Please design the finger of a two-jaw air gripper. Put the datum on its pivot axis, with Z toward the tip and X outboard.

It swings 18 degrees on a fixed 4 mm m6 dowel, inside a slot 12.1 wide. A link 4 thick, with eye radius 3.5, drives it through a 4 × 10 m6 dowel at x 2, z -12. That dowel must stay fixed in the finger. Seen from the finger, the link points inboard, between 10 and 60 degrees below the X axis.

The user's jaw is held by an M3 screw along X at z 33.5, entered from the inboard side. In the worst case the work pushes outward there with 130 N, and the pivot carries 490 N. A rubber sleeve grips the finger near z 16. There, stay between x -2 and 9 and within 8 thick. The tip may reach z 43.

Grease, oil mist and 65 °C. We need 3,000 a year.

The pivot can wear and the M3 thread must hold the user's jaw, so I mill the finger from 42CrMo4 bar bought at 30 HRC. No heat treatment follows that could distort the reamed holes.

The blade is 8.5 × 6.5 mm. Just above the hub it sees 130 × 29.5 / 78 = 49 MPa. Hub and tail are 12 mm thick, which fills the slot and steadies the finger sideways. The 4.04 mm running hole then has 11 mm of length, so the pivot pressure is 490 / (4 × 11) = 11 MPa.

A fork 4.2 mm wide takes the link and leaves 3.9 mm cheeks. Its root is round, as the cutter leaves it, and lies high enough to clear the link's eye. The tail dowel is pressed into a 3.985 mm blind seat. The floor centres it, and a 2 mm hole behind takes a punch. The tip ends at z 39, which leaves 5.5 mm beyond the jaw screw.

CAD program (CadQuery, mm):

```python
"""Finger."""

import math
import cadquery as cq

EDGE = 0.5
LEAD_IN = 0.3
FINGER_L, FINGER_W, FINGER_T = 39, 8.5, 6.5
BLADE_OFFSET = 3.4  # the blade's middle lies outboard of the pivot
JAW_D = 3
JAW_SINK = 3.2
JAW_FROM_TIP = 5.5
TAIL_OUT, TAIL_L = 2, 12  # the tail pin lies outboard of the pivot and below it
HUB_T, HUB_R, TAIL_R, HUB_BLEND = 12, 4, 3.5, 5  # hub and tail are thicker than the blade
LINK_R = 3.5
LINK_T = 4
LAP_PLAY = 0.1
FORK_W, FORK_DEPTH = LINK_T + 2 * LAP_PLAY, LINK_R + 0.5  # the tail's fork for the link, depth from the pin
PIN_D = 4
TAIL_PIN_L = 10
PRESS_D = PIN_D - 0.015
RUN_D = PIN_D + 0.04
KNOCK_OUT_D = 2  # for a punch behind the tail pin's blind seat
BLADE_IN, BLADE_OUT = BLADE_OFFSET - FINGER_W / 2, BLADE_OFFSET + FINGER_W / 2
TAIL_ARM = math.hypot(TAIL_OUT, TAIL_L)


def turned(outline):
    """A solid of revolution about Z from (radius, z) corners."""
    return cq.Workplane("XZ").polyline(outline).close().revolve(360, (0, 0, 0), (0, 1, 0))


def through_hole(d, length, sink):
    """A hole along Z about the origin, with a lead-in at both mouths."""
    r, half = d / 2, length / 2
    return turned([(0, -half), (r + sink, -half), (r, sink - half), (r, half - sink), (r + sink, half), (0, half)])


def blind_seat(d, length, pin):
    """A dowel's seat along Z about the origin, entered from +Z: its floor stops the dowel in the middle."""
    r, half, floor = d / 2, length / 2, -pin / 2
    return turned([(0, -half), (KNOCK_OUT_D / 2, -half), (KNOCK_OUT_D / 2, floor), (r, floor), (r, half - LEAD_IN), (r + LEAD_IN, half), (0, half)])


def hub(thickness):
    """The finger's hub and tail: pivot at the origin, tip up, outboard to the right."""
    along = math.atan2(-TAIL_L, TAIL_OUT)
    spread = math.acos((HUB_R - TAIL_R) / TAIL_ARM)
    outer, inner = along + spread, along - spread

    def on_hub(angle):
        return (HUB_R * math.cos(angle), HUB_R * math.sin(angle))

    def on_tail(angle):
        return (TAIL_OUT + TAIL_R * math.cos(angle), -TAIL_L + TAIL_R * math.sin(angle))

    return (
        cq.Workplane("XZ")
        .moveTo(*on_hub(outer))
        .lineTo(*on_tail(outer))
        .threePointArc(on_tail(along), on_tail(inner))
        .lineTo(*on_hub(inner))
        .threePointArc(on_hub(along + math.pi), on_hub(outer))
        .close()
        .extrude(thickness / 2, both=True)
    )


def is_blend(edge):
    """The corners where the blade meets the hub and tail, and the heel's outboard corner."""
    corner = edge.Center()
    return -TAIL_L / 2 <= corner.z <= HUB_R and corner.x > -HUB_R / 2


# Hub, tail and blade; the blade's heel runs in toward the tail, clear of the rubber sleeve where it widens over the gripper's body
finger = (
    cq.Workplane("XZ")
    .polyline([(BLADE_IN, -TAIL_L), (BLADE_OUT, 0), (BLADE_OUT, FINGER_L), (BLADE_IN, FINGER_L)])
    .close()
    .extrude(FINGER_T / 2, both=True)
    .union(hub(FINGER_T))
    .edges("|Y")
    .filter(is_blend)
    .fillet(HUB_BLEND)
    .union(hub(HUB_T))
)

pivot_hole = through_hole(RUN_D, HUB_T, EDGE).rotate((0, 0, 0), (1, 0, 0), 90)
tail_seat = (
    blind_seat(PRESS_D, HUB_T, TAIL_PIN_L)
    .rotate((0, 0, 0), (1, 0, 0), 90)
    .translate((TAIL_OUT, 0, -TAIL_L))
)
finger = finger.cut(pivot_hole).cut(tail_seat)

# Fork for the link, with a round root
fork = (
    cq.Workplane("YZ")
    .center(0, -TAIL_L)
    .slot2D(2 * FORK_DEPTH + FORK_W, FORK_W, 90)
    .extrude(FINGER_W, both=True)
)
finger = finger.cut(fork)

result = finger.copyWorkplane(
    cq.Workplane("ZY", origin=(BLADE_IN, 0, FINGER_L - JAW_FROM_TIP))
).cskHole(JAW_D, JAW_SINK, 90)
```
